The catch net of a table tennis machine plugs into the machine's column and lifts off for transport. We need the receiving half of that joint.

- The net's frame ends in a square steel pin, 16 x 16 mm with 1 mm corners, 45 mm long, hanging below a flat plate. The plate rests on top of this part. That top is the datum.
- The pin has an M4 thread facing right, 26 mm below the datum. A hand knob with a 10 mm stud goes in there.
- Behind, the part is fixed for good to a steel collar of 55 mm outside diameter, which runs from 1 to 51 mm below the datum.
- The net must not turn, and must go in by hand.
- Load: 4 kg downward and a tilting moment of 15 N m.
- Indoor use; scratches from the pin are acceptable.
- One per machine, 3,000 a year.

Square tube does the whole job: it stops the pin from turning and needs only a saw cut and one hole. The section is 20 x 20 x 1.8 mm in S235, which welds to the steel collar. The inside is 16.4 mm, so the 16 mm pin has 0.4 mm of play and drops in by hand even with paint on it. This needs a bore without a seam: the bead inside ordinary welded tube can stand higher than the play and stop the pin, so the tube is ordered with its inner bead removed.

The length is 50 mm. That takes the 45 mm pin with 5 mm to spare, so the plate always rests on the top edge, and it matches the collar's height for the weld.

The 15 N m acts as a couple over roughly 30 mm of pin, 500 N at each end. The pin is nearly as wide as the tube, so the force passes close to the corners and into the side walls. Over a 15 mm length they see 500 / (2 x 1.8 x 15) = 9 MPa.

A 5 mm hole in the right wall only, 26 mm down, passes the knob's M4 stud. Paint follows welding.

The model, in CadQuery:

```python
"""Net socket. Its foot is z = 0 and its top, the datum, z = 50; X points right, and the collar lies toward +Y.

HUB_TAB and NET_LOCK_Z are the heights of the datum and the knob above the floor.
"""

import cadquery as cq

HUB_TAB = 826
NET_SOCKET = 20
NET_SOCKET_WALL = 1.8
NET_SOCKET_L = 50
NET_LOCK_Z = 800


def centred(size, length, r):
    """A square bar standing on z = 0, with rounded upright edges."""
    return cq.Workplane("XY").rect(size, size).extrude(length).edges("|Z").fillet(r)


def cross_hole(d, start, depth):
    return cq.Workplane("YZ", origin=start).circle(d / 2).extrude(depth)


socket = (
    centred(NET_SOCKET, NET_SOCKET_L, 2.5)
    .cut(centred(NET_SOCKET - 2 * NET_SOCKET_WALL, NET_SOCKET_L, 2.5 - NET_SOCKET_WALL))
    .cut(cross_hole(5, (0, 0, NET_LOCK_Z - HUB_TAB + NET_SOCKET_L), NET_SOCKET))
)

result = socket
```
